The encoder space of an IP51 servo motor needs a lid that service staff can take off. It sees no load beyond handling and knocks, in air up to 40 °C.

From the motor's mounting face, z rearward:
- The end piece has its rear face at z = 447. Its bore is 204 mm and is smooth for 11 mm. The outline there is 227 wide and reaches from y = 116 to y = -113.5, with cut corners.
- Four M4 threads lie at (±106, ±40).
- The encoder's plug ends at z = 432.5, and its 4 mm lead bends over behind that, up to z = 450.
- The seal is an O-ring of 2.5 mm cord.

Screw heads must not stand out. Keep everything in front of z = 480. We build 1,200 motors a year, with one lid each.

A lip with an O-ring centres and seals the lid in one step, so four screws are enough. It is cast in A356 in a gravity die, and only the lip, the joint face and the holes are machined.

The lip is 203.9 mm across and 10 long, with a groove 3.3 wide. The rim is 6 mm thick at the screws, which sinks the countersunk M4 heads flush. The middle rises as a crown of 4 mm and is hollowed to z = 450, which gives the encoder's lead its room. Walls are about 5 to 7 mm thick, so the metal fills and cools fairly evenly. The outline follows the end piece and tapers by 4 degrees for the die. A round pad, 28 mm across and 1 high, marks the sprue in the middle. The lid ends at z = 458.

The model, in CadQuery:

```python
"""Rear cover."""

import cadquery as cq

REAR_END = 447
COVER_END = 453
FLANGE_W = 235
DRAFT = 2
LEAD_IN = 0.5
SPIGOT_L = 10
SPIGOT_PLAY = 0.1
GROOVE_W = 3.3
GROOVE_DEPTH = 2
GROOVE_FROM = 3
BODY_REAR = [(58.5, 117), (58.5, 103), (102.5, 59), (113.5, 49), (113.5, -49), (102.5, -59), (59, -102.5), (49, -113.5)]
BODY_CORNER_R, PAD_Y = 3, 116
LIP_D = 204
COVER_SPOTS = [(sx * 106, sy * 40) for sx in (1, -1) for sy in (1, -1)]
CROWN_R, CROWN_H, COVER_WALL, COVER_SINK_D = 84, 4, 7, 9
SPRUE_PAD_D, SPRUE_PAD_H = 28, 1


def section(points, rounded=(), radius=0):
    """A half section (r, z), revolved; the corners listed in rounded get the radius."""
    sketch = cq.Sketch().polygon([*points, points[0]])
    if rounded:
        corners = [cq.Vector(*points[k]) for k in rounded]
        sketch = (
            sketch.vertices()
            .filter(lambda v: any((v.Center() - c).Length < 1e-3 for c in corners))
            .fillet(radius)
            .reset()
        )
    return cq.Workplane("XZ").placeSketch(sketch).revolve(360, (0, 0, 0), (0, 1, 0))


def spigot(face, way, d):
    """Outline of a spigot with its O-ring groove, from the face that it stands on to its tip."""
    r, floor = (d - SPIGOT_PLAY) / 2, d / 2 - GROOVE_DEPTH
    steps = [(r, 0), (r, GROOVE_FROM), (floor, GROOVE_FROM), (floor, GROOVE_FROM + GROOVE_W), (r, GROOVE_FROM + GROOVE_W),
             (r, SPIGOT_L - 1), (r - LEAD_IN, SPIGOT_L)]
    return [(x, face + way * z) for x, z in steps]


def body_outline(half):
    points = [*half[::-1], *[(-x, y) for x, y in half]]
    return cq.Sketch().polygon([*points, points[0]]).vertices().fillet(BODY_CORNER_R).reset()


def cover_casting():
    face, tip, lip, crown = REAR_END - 1, REAR_END - SPIGOT_L - 1, LIP_D / 2 + 1, COVER_END + CROWN_H
    return (
        cq.Workplane("XY", origin=(0, 0, face))
        .placeSketch(body_outline([(BODY_REAR[0][0], PAD_Y), *BODY_REAR[1:]]))
        .extrude(COVER_END - face, taper=2 * DRAFT)
        .union(section([(0, REAR_END), (lip, REAR_END), (lip, COVER_END), (CROWN_R + 2 * CROWN_H, COVER_END),
                        (CROWN_R, crown), (0, crown)], (3, 4), 8))
        .union(section([(0, crown), (SPRUE_PAD_D / 2 + 1, crown), (SPRUE_PAD_D / 2, crown + SPRUE_PAD_H),
                        (0, crown + SPRUE_PAD_H)]))
        .union(section([(0, REAR_END), (lip + 3, REAR_END), (lip + 3, face), (lip + 0.4, face), (lip, tip), (0, tip)], (3,), 2))
        .cut(section([(0, tip), (lip - 5.5, tip), (lip - 6, face + 0.2), (CROWN_R + 6, face + 0.2),
                      (CROWN_R - 2, crown - COVER_WALL), (0, crown - COVER_WALL)], (2, 3, 4), 2))
    )


far, top = FLANGE_W, COVER_END + 2 * CROWN_H
cover = (
    cover_casting()
    .intersect(section([(0, REAR_END - SPIGOT_L), *spigot(REAR_END, -1, LIP_D)[::-1], (far, REAR_END), (far, top), (0, top)]))
    .copyWorkplane(cq.Workplane("XY", origin=(0, 0, COVER_END)))
    .pushPoints(COVER_SPOTS)
    .cskHole(4.5, COVER_SINK_D, 90)
)

result = cover
```
